A resolver's stator has to be turned by hand to its electrical angle and then clamped for good. Three equal clamps, 120° apart, do this; 9,000 a year.

The resolver sits on an aluminium face. Its rim is 56 mm across and 2 mm thick, and zero is the rim's upper side. Above the rim its body is 50 mm across and rises another 12 mm. An M3 thread lies 31.5 mm from the resolver's axis for each clamp, and takes a pan-head screw.

The clamp must pinch the rim once its screw is tight, and leave the stator free to turn while the screws are loose. The place is dry and warm.

A round stepped washer works at any angle about its screw, so the fitter need not line it up. It comes complete off a lathe, from 303 stainless bar, which cuts freely and does not rust.

The head is 11 mm across and 2.5 mm thick. Its edge reaches 26 mm from the resolver's axis: 2 mm over the rim, and 1 mm clear of the body.

Below it, a 6.5 mm foot stands beside the rim with 0.25 mm of room, so the stator turns freely. The foot is 1.8 mm long against a rim of 2 mm. It stops 0.2 mm above the aluminium, so the screw pinches the rim. The 3.4 mm bore clears the M3 screw.

CAD program (build123d, mm):

```python
"""Resolver cleat. Its head lies on the resolver's rim, z = 0; its foot is a little short of the aluminium face, z = -2, so that the screw pinches the rim."""

from build123d import *

CLEAR = {2.5: 2.9, 3: 3.4, 4: 4.5, 5: 5.5, 6: 6.6}
RESOLVER_RIM_T = 2
CLEAT_D = 11
CLEAT_FOOT = 6.5
CLEAT_T = 2.5
CLEAT_PINCH = 0.2


def revolved(points, rounds=None):
    """A ring from its half section in (radius, z); rounds gives the fillets, by corner."""
    with BuildPart() as ring:
        with BuildSketch(Plane.XZ) as half:
            Polygon(*points, align=None)
            for corner, radius in (rounds or {}).items():
                fillet(half.vertices().sort_by_distance((*points[corner], 0))[0], radius)
        revolve(axis=Axis.Z)
    return ring.part


head, foot, bore, low = CLEAT_D / 2, CLEAT_FOOT / 2, CLEAR[3] / 2, CLEAT_PINCH - RESOLVER_RIM_T

result = revolved([(bore, low), (foot, low), (foot, 0), (head, 0), (head, CLEAT_T), (bore, CLEAT_T)])
```
